Inside a robot's wrist, two parallel shafts 90 apart must turn at equal speed in opposite directions. The same gear goes on both, so each meshes with its twin. The case is filled with grease.

Measure along a shaft from its collar, which is 20 across with a 1 mm chamfer. The gear sits against it at 0, and a circlip holds it at 16. The case's floor lies at −1 and its cover at 21.4. Round each shaft the case is 98 across.

The shafts are 12 across. A square-ended key, 4 wide and 12 long, stands 1.5 proud and is centred at 9.

Peak torque is 10.3 N m either way, at up to 3,000 rpm. One shaft also swings round the other by 125° to each side. Our hobs for this wrist are module 1.5; please use them. The run is 2,000 a year.

Equal speed at 90 apart means a pitch circle of 90, which module 1.5 divides into 60 teeth. Over the tips the gear is 93 across and clears the case by 2.5.

The teeth are 14 wide, from 2 to 16. The first 2 mm are a hub 20 across that meets the shaft's collar. It lifts the teeth 3 off the case's floor, where a flat disc would run only 1 above it.

Peak tooth force is 10.3/0.045 = 229 N, so strength is ample. Two equal gears that run on each other at 3,000 rpm need hard flanks, hence 16MnCr5, turned, hobbed and case-hardened. The bore is ground after hardening so that the gear runs true.

The 12 bore has a through keyway, which is broached. The key presses on it with 1,717/(12·1.5) = 95 N/mm².

The model, in CadQuery:

```python
"""Cross gear. z = 0 is the face at the circlip, 16 from the shaft's collar, and z points toward the collar."""

import math
import cadquery as cq

KEYS = {12: (4, 4, 2.5), 14: (5, 5, 3), 20: (6, 6, 3.5), 24: (8, 7, 4), 30: (8, 5, 3.1), 32: (10, 8, 5)}  # DIN 6885-1: width, height, seat depth; the entry for 30 is the low form, DIN 6885-3


def polar(radius, angle):
    return radius * math.cos(math.radians(angle)), radius * math.sin(math.radians(angle))


def spaced(count, first=0):
    return [first + 360 * k / count for k in range(count)]


def keyway_top(d):
    return d / 2 + KEYS[d][1] - KEYS[d][2] + 0.3


def keyway(d, z0, z1):
    return cq.Workplane(origin=(0, 0, z0)).box(keyway_top(d), KEYS[d][0], z1 - z0, centered=(False, True, False))


PRESSURE_ANGLE = math.radians(20)
BACKLASH = 0.06  # of the module


def flank(module, teeth):
    """(radius, half the tooth's angle) at the root, and at the foot, middle and tip of the involute."""
    pitch = module * teeth / 2
    base, root, tip = pitch * math.cos(PRESSURE_ANGLE), pitch - 1.25 * module, pitch + module
    involute = lambda angle: math.tan(angle) - angle
    half = lambda r: math.degrees((math.pi / 2 - BACKLASH) / teeth + involute(PRESSURE_ANGLE) - involute(math.acos(min(base / r, 1))))
    foot = max(base, root + 0.3 * module)
    return [(root, half(foot) + math.degrees(0.1 * module / root)), *[(r, half(r)) for r in (foot, pitch, tip)]]


def gear_outline(module, teeth):
    root, foot, middle, tip = flank(module, teeth)
    spot = lambda point, side, angle: polar(point[0], angle + side * point[1])
    outline = cq.Workplane().moveTo(*spot(root, -1, 0))
    for angle in spaced(teeth):
        if angle:
            outline = outline.lineTo(*spot(root, -1, angle))
        outline = (
            outline.lineTo(*spot(foot, -1, angle))
            .threePointArc(spot(middle, -1, angle), spot(tip, -1, angle))
            .lineTo(*spot(tip, 1, angle))
            .threePointArc(spot(middle, 1, angle), spot(foot, 1, angle))
            .lineTo(*spot(root, 1, angle))
        )
    return outline.close()


def wheel(teeth, bore, nose, length):
    """A keyed wheel of the wrist drive, whose nose bears on a bearing's inner ring or a collar."""
    return (
        gear_outline(WRIST_MODULE, teeth)
        .extrude(WHEEL_FACE)
        .union(cq.Workplane().circle(nose / 2).extrude(length))
        .cut(cq.Workplane().circle(bore / 2).extrude(length))
        .faces(">Z").edges(cq.selectors.RadiusNthSelector(-1)).chamfer(0.3)
        .faces(">Z").edges(cq.selectors.RadiusNthSelector(0)).chamfer(0.5)
        .faces("<Z").edges(cq.selectors.RadiusNthSelector(0)).chamfer(0.3)
        .cut(keyway(bore, 0, length))
    )


WRIST_MODULE = 1.5
WHEEL_FACE = 14
CROSS_TEETH = 60

result = wheel(CROSS_TEETH, 12, 20, 16)
```
